In a coffee mill with conical burrs, this piece sets the height of the spindle and so the fineness. Heights are from the underside of a fixed steel bar, at the middle setting.
- The bar is 6 mm thick, with an M12 × 1 thread through it.
- The spindle's foot, 8 mm across, stands on this piece at +7 and turns on it under 220 N.
- A 4 mm tail runs down from the foot to −7. Its clip, 7 mm across with its upper face at −4.8, must draw the spindle down too, with about 0.1 mm of play.
- Travel is 1.5 mm up and down, in steps of 0.1 mm or less, turned by finger from below.
- A fixed ball plunger points inward at −4.7. Its 2.5 mm ball reaches to 10.4 from the axis and its body to 11.2.
- A drawer passes at −10.8.
- Ground coffee falls past; 200 a year.

The spindle turns on this screw's end, so the screw is phosphor bronze against steel, with food grease. The foot bears on about 23 mm2 round the 5 mm bore, and 220 N makes 10 MPa. Thrust face and thread are turned in one chucking, so that the face runs square to the thread.

A finger wheel, 22 mm across, hangs under the bar. Twelve flutes 0.5 mm deep serve both fingers and ball, and each click lifts 1 / 12 = 0.083 mm. The wheel is 5 mm thick so that the ball stays on its rim through 3 mm of travel, with 1 mm to spare at each end. At the lowest setting its underside is still 2.1 mm above the drawer.

The clip bears in a well 17 mm across and 2.5 mm deep, which keeps clip and tail inside the wheel. The stud stands 9.2 mm above the wheel, with a 1.5 mm thread relief at its root.

The model, in CadQuery:

```python
"""Adjusting screw, upright. z = 0 is the wheel's upper face, 2.2 mm below the bar's underside at the middle setting.

OUTLET_Z, CONE_Z, FOOT_Z, BAR_Z (the bar's upper face) and WHEEL_Z are heights from the table that the mill stands on.
"""

import cadquery as cq

OUTLET_Z = 68
TRAVEL = 3  # of the cone, from burrs touching to a gap of 1; drawn half way
CONE_HUB_H = 7
EDGE_BREAK = 0.3
CONE_Z = OUTLET_Z - TRAVEL / 2
FOOT_Z = CONE_Z - CONE_HUB_H - 0.5
BAR_Z = CONE_Z - CONE_HUB_H - TRAVEL / 2  # at the coarsest setting the cone's hub meets the bar
BAR_T = 6
ADJUST_D = 12
ADJUST_BORE = 5
RELIEF_D = 10.5
RELIEF_W = 1.5
WHEEL_D, WHEEL_T, OVERTRAVEL = 22, 5, 0.7  # the burrs touch before the wheel meets the bar
WHEEL_Z = BAR_Z - BAR_T - TRAVEL / 2 - OVERTRAVEL
CLICKS, CLICK_D, CLICK_DEPTH = 12, 3, 0.5  # flutes for the fingers and the plunger's ball: 0.03 of gap a click
ADJUST_L = FOOT_Z - WHEEL_Z
ADJUST_STUD = [(RELIEF_D / 2, ADJUST_L), (ADJUST_D / 2, ADJUST_L - 0.5), (ADJUST_D / 2, RELIEF_W)]
WELL_D = 17
WELL_DEPTH = 2.5


stud = (
    cq.Workplane("XZ")
    .polyline([(0, ADJUST_L), *ADJUST_STUD, (RELIEF_D / 2, RELIEF_W), (RELIEF_D / 2, 0), (0, 0)])
    .close()
    .revolve(360, (0, 0), (0, 1))
)

screw = (
    cq.Workplane("XY")
    .circle(WHEEL_D / 2)
    .extrude(-WHEEL_T)
    .edges("%CIRCLE")
    .chamfer(EDGE_BREAK)
    .union(stud)
    .faces(">Z")
    .workplane(origin=(0, 0, 0))
    .hole(ADJUST_BORE)
    .faces("<Z")
    .workplane(origin=(0, 0, 0))
    .hole(WELL_D, WELL_DEPTH)
    .faces("<Z")
    .workplane(origin=(0, 0, 0))
    .polarArray(WHEEL_D / 2 - CLICK_DEPTH + CLICK_D / 2, 0, 360, CLICKS)
    .hole(CLICK_D)
)

result = screw
```
